Job: insulate the rear end of a wound stator, hold its coil heads and carry the coils' terminals. One a motor, 3,000 a year.

Heights are from the stack's rear face, distances from the axis. Eight poles, 45 degrees apart and 11 mm wide, run from 28 to 37.5. Slot insulation stands 2 mm high along their sides, and from there along the slots' inner edge at 28 and outer edge at 37.5. Coil heads reach a height of 7.5, between 28.65 and 36.85.

A 1.6 mm connection board must rest at height 10. Sixteen terminal pins, 1 mm thick and 10 long, pass through it at 36 along each pole and 12.3 to either side, from height 3 to 13.

The piece sits in an eight-sided housing room, 39.8 to each side at the stack and 39.4 at height 10. A bearing boss fills the middle out to 26.

The winder pulls 1 mm wire round the pins. The coils reach 130 °C and 82 V.

Sixteen pins must stay put while wire is pulled round them and later soldered. The form is therefore moulded round them in glass-filled, flame-retardant PA6, which stays stiff in the heat.

Bars 3 mm high and 11 wide cover the pole ends. They fit between the slots' insulation, which locates the piece without other features, and their upper edges are rounded by 1 mm for the wire. An outer wall and eight short inner walls, all 1.5 mm thick at the foot, keep the coil heads from spreading. Their tops at height 10 carry the board.

Above each slot a block holds two pins, each 3 mm deep with about 1.2 mm of plastic round it. The blocks start at 2.2 mm, just clear of the insulation, and end at 6, so a coil end runs over them to its pin.

The mould parts on the stack's face. The walls lean by 1 degree. Only the bars' sides and the outer wall's inside up to height 3 are upright, which is short enough to leave polished steel. The mould's lower half reaches up through the slots to form the blocks' undersides.

The part in CadQuery (millimetres):

```python
"""Rear end form. It is moulded round the pins' feet."""

import math
import cadquery as cq

DRAFT = 1
POLES = 8
POLE_W = 11
SHOE = 28
YOKE = 37.5
CUFF = 2
FORM_T = 1.5
FORM_OUT = 39.1
SPOKE_H = 3
REAR_FORM = 10
GUARD_IN, GUARD_W = 26.5, 16
PIN_OUT, PIN_SIDE, PIN_D = 36, 12.3, 1  # terminal pins: along a pole, and to each side of it
PIN_DEEP, PIN_WALL = 3, 1.7
BLOCK_FOOT, BLOCK_TOP = CUFF + 0.2, 6


def turned(x, y, angle):
    c, s = math.cos(math.radians(angle)), math.sin(math.radians(angle))
    return x * c - y * s, x * s + y * c


def slope(angle):
    return math.tan(math.radians(angle))


POLE_ANGLES = [k * 360 / POLES for k in range(POLES)]
HALF_POLE = 180 / POLES
TERMINALS = [turned(PIN_OUT, side * PIN_SIDE, a) for a in POLE_ANGLES for side in (-1, 1)]


def octagon(side, r):
    corners = [turned(side, side * slope(HALF_POLE), a) for a in POLE_ANGLES]
    return cq.Sketch().polygon(corners + corners[:1]).vertices().fillet(r)


def terminal_block():
    """A block for one terminal pin. It meets the next pole's block in the corner of the slot."""
    inner, outer, side = PIN_OUT - PIN_WALL, FORM_OUT - FORM_T / 2, PIN_SIDE - PIN_WALL
    end = outer * slope(HALF_POLE)
    section = cq.Sketch().rect(outer - inner, end - side).vertices("<X and <Y").fillet(1)
    return (
        cq.Workplane("XY", origin=((inner + outer) / 2, (side + end) / 2, BLOCK_FOOT))
        .placeSketch(section)
        .extrude(BLOCK_TOP - BLOCK_FOOT, taper=DRAFT)
    )


def end_form(height):
    """It holds the coil heads between two walls. Its spokes cover the ends of the poles and lie between the liners' cuffs, which locate it."""
    inside = octagon(FORM_OUT - FORM_T, 1)
    form = (
        cq.Workplane("XY")
        .placeSketch(octagon(FORM_OUT, 2))
        .extrude(height, taper=DRAFT)
        .cut(cq.Workplane("XY").placeSketch(inside).extrude(SPOKE_H))
        .cut(
            cq.Workplane("XY", origin=(0, 0, SPOKE_H))
            .placeSketch(inside)
            .extrude(height - SPOKE_H, taper=-DRAFT)
        )
    )
    guard = (
        cq.Workplane("XY", origin=((GUARD_IN + SHOE) / 2, 0, 0))
        .placeSketch(cq.Sketch().rect(SHOE - GUARD_IN, GUARD_W).vertices().fillet(0.4))
        .extrude(height, taper=DRAFT)
    )
    spoke = (
        cq.Workplane("XY")
        .box(YOKE - SHOE + 1, POLE_W, SPOKE_H, centered=(False, True, False))
        .edges("|X and >Z")
        .fillet(1)
        .translate((SHOE - 0.5, 0, 0))
    )
    for angle in POLE_ANGLES:
        form = form.union(guard.rotate((0, 0, 0), (0, 0, 1), angle))
        form = form.union(spoke.rotate((0, 0, 0), (0, 0, 1), angle))
    return form


def rear_form_body():
    """Its walls carry the connection board, and a block above each slot holds two terminal pins."""
    form = end_form(REAR_FORM)
    block = terminal_block()
    for half in (block, block.mirror("XZ")):
        for angle in POLE_ANGLES:
            form = form.union(half.rotate((0, 0, 0), (0, 0, 1), angle))
    return form


pins = (
    cq.Workplane("XY", origin=(0, 0, BLOCK_TOP - PIN_DEEP))
    .pushPoints(TERMINALS)
    .circle(PIN_D / 2)
    .extrude(PIN_DEEP + 1)
)

result = rear_form_body().cut(pins)
```
